Twelve times a year we need the plate that holds the punches in the first half of a stamping die. Cutting clearance is 0.04 mm a side. A hardened plate behind takes the cutting push; the holder takes the pull as punches leave the strip.

Positions in mm from centre line / entry end, punch side up:

- H-shaped trim punch, 79 × 32, web 3.5, legs 2: 0 / 68
- slot punches, 3 × 18: ±43 / 121.25
- round punches and pilots, shank 4, head 5.5 × 5: ±43 / 32.5, 68, 103.5, 174.5, 245.5
- guide bushes, 26.015, head 29 × 3: ±100 / 40, +100 / 234, −100 / 214
- 10 mm dowels: ±100 / 94, +100 / 179, −100 / 164
- M8 screws from behind: ±104 / 13, 261; ±100 / 138
- passing through: 20 mm springs, ±70 / 35, 68, 138, 235; 10 mm shoulder screws, ±72 / 96, 181

Trim and slot punches hang on 3 × 10 mm cross pins, 4.5 mm from their back ends.

Punches can only be as true as their seats, so the holder is D2, 250 × 274.5 × 20 mm: milled, drilled and threaded soft, then hardened. The shaped windows, the 4.01 mm shank holes and the dowel holes are left small until then, and wire-cut to size afterwards, which removes the hardening distortion. Fine last cuts finish them, as no grinding wheel gets into the H's 0.3 mm corners. All of them go right through, as the wire needs.

Punches have 0.005 mm play a side. The trim punch is held by its web and the outsides of its legs. The insides are cut 0.6 mm free, which saves fitting faces that aren't needed.

Everything hangs from the back. Round heads sink into 6 mm pockets, 5 mm deep. Cross pins lie in pockets 6 mm deep, so the punch ends come flush with the back, and 14 mm of plate carries the pull. Beside the trim punch, the pilots' head pockets open into its window; otherwise a wall of only 0.5 mm would remain.

The bush seats are ground to 26 mm H5, for a press fit. Six M8 threads take the screws. Springs pass through 20.5 mm holes and shoulder screws through 11 mm.

CAD program (CadQuery, mm):

```python
"""Entry punch holder, punch side up: its back is at z = 0, and its entry end at y = 5.

Places are listed as on the die's lower half; turned() gives them on this plate.
"""

import cadquery as cq

PITCH, FIRST_Y, PILOT_X = 35.5, 37.5, 43
COVER_L = 75
BLANK_W = 32
TRIM_LEG = 2
SLOT = (3, 18)
SEAT_PLAY = 0.005
LEG_RELIEF = 0.6  # holder and stripper take the trim punch by its web and the outsides of its legs, whose insides are free


def row(n):
    """y of pilot row n; the covers lie between the rows, at n + 0.5."""
    return FIRST_Y + n * PITCH


def pairs(x, ys):
    return [(side * x, y) for y in ys for side in (-1, 1)]


def turned(points):
    return [(-x, y) for x, y in points]


def on(module, points):
    return [(x, y) for x, y in points if module[0] < y < module[1]]


PLATE_W = 250
EDGE = 1
SEAM_Y, SEAM_GAP = 280, 1  # the plates' ends are left as hardened, and each stripper moves on its own
ENTRY_SIDE = (5, SEAM_Y - SEAM_GAP / 2)  # the module, from y to y
HOLDER_T = 20
SIDE_X, CORNER_X = 100, 104
SUB_GUIDES = pairs(SIDE_X, (45, 320, 485, 642)) + [(-SIDE_X, 239), (SIDE_X, 219)]
SUB_BUSH_D = 26
SUB_HEAD_H = 3
SUB_HEAD_ROOM = 30
CORNER_SCREWS = pairs(CORNER_X, (18, 266, 294, 668))
HOLDER_SCREWS = CORNER_SCREWS + pairs(SIDE_X, (143, 402, 537))
DOWEL_D, DOWELS = 10, pairs(SIDE_X, (99, 374, 590)) + [(-SIDE_X, 184), (SIDE_X, 169)]
HOLE_PUNCHES = pairs(PILOT_X, [row(0)])
TRIM_AT, VENT_AT = (0, row(1)), (0, row(14.5))
SLOTS = pairs(PILOT_X, [row(2.5)])
VENT_PATTERN = pairs(19.5, (-6.5, 6.5))
VENTS = [(x, VENT_AT[1] + y) for x, y in VENT_PATTERN]
PILOTS = pairs(PILOT_X, [row(n) for n in (1, 2, 4, 6, 8, 10, 12, 14, 16)])
ROUND_PUNCHES = HOLE_PUNCHES + VENTS
SHANK_D = 4
HEAD_H = 5
HEAD_ROOM = 6
CROSS_PIN_D = 3
CROSS_PIN_Z = 4.5
CROSS_ROOM = (6, 10.6)
TRIM_PINS = pairs(25, [0])
CROSS_PINS = [(x, TRIM_AT[1]) for x, _ in TRIM_PINS]
BOLTS = pairs(72, (101, 186, 357, 609)) + [(-72, 441), (72, 503)]
BOLT_ROOM = 11
DIE_SPRINGS = (pairs(70, (40, row(1), 143, 240, 310, 400, 472, 556, 650))
               + pairs(28, [row(n + 0.5) for n in range(7, 12)]))  # the inner ones give the bending force
SPRING_BORE = 20.5


def holes(points, d, h):
    return cq.Workplane("XY").pushPoints(points).circle(d / 2).extrude(h)


def pockets(points, size, r, h):
    """Rectangular pockets with rounded corners."""
    return cq.Workplane("XY").pushPoints(points).rect(*size).extrude(h).edges("|Z").fillet(r)


def trim_outline(at=(0, 0), grow=0, relief=0):
    """The H that is cut between two covers; its legs stop short, and leave the ties. The relief widens them inward."""
    inner, outer = COVER_L / 2 - grow - relief, COVER_L / 2 + TRIM_LEG + grow
    web, leg = (PITCH - BLANK_W) / 2 + grow, BLANK_W / 2 + grow
    half = [(inner, -web), (inner, -leg), (outer, -leg), (outer, leg), (inner, leg), (inner, web)]
    return [(at[0] + side * x, at[1] + side * y) for side in (1, -1) for x, y in half]


def slab(width, ends, t):
    """A plate with all its edges chamfered."""
    block = (
        cq.Workplane("XY", origin=(0, sum(ends) / 2, 0))
        .box(width, ends[1] - ends[0], t, centered=(True, True, False))
        .edges("#Z")
        .chamfer(EDGE)
    )
    corners = cq.Workplane("XY").pushPoints(pairs(width / 2, ends)).polygon(4, 2 * EDGE).extrude(t)
    return block.cut(corners)


module = ENTRY_SIDE

t = HOLDER_T
part = slab(PLATE_W, module, t)

# seats of the shaped punches
trim_seat = (
    cq.Workplane("XY")
    .polyline(trim_outline(TRIM_AT, SEAT_PLAY, LEG_RELIEF))
    .close()
    .extrude(t)
    .edges("|Z")
    .fillet(0.3)
)
slot_seat = (SLOT[0] + 2 * SEAT_PLAY, SLOT[1] + 2 * SEAT_PLAY)
part = part.cut(trim_seat).cut(pockets(SLOTS, slot_seat, 1, t))

# cross pin pockets
cross_h = CROSS_PIN_Z + CROSS_PIN_D / 2
part = part.cut(pockets(CROSS_PINS, CROSS_ROOM, 2.5, cross_h))
part = part.cut(pockets(SLOTS, CROSS_ROOM[::-1], 2.5, cross_h))

part = part.cut(holes(on(module, ROUND_PUNCHES + PILOTS), HEAD_ROOM, HEAD_H))
# The holes round the first pilots open into the trim punch's window, and leave no thin wall.
part = part.cut(pockets(pairs(PILOT_X - 2.5, [TRIM_AT[1]]), (5, 4), 1.8, HEAD_H))
part = part.cut(holes(turned(on(module, SUB_GUIDES)), SUB_HEAD_ROOM, SUB_HEAD_H))
for points, d in ((SUB_GUIDES, SUB_BUSH_D), (DOWELS, DOWEL_D), (HOLDER_SCREWS, 8), (BOLTS, BOLT_ROOM),
                  (DIE_SPRINGS, SPRING_BORE), (ROUND_PUNCHES + PILOTS, SHANK_D + 2 * SEAT_PLAY)):
    part = part.cut(holes(turned(on(module, points)), d, t))

result = part
```
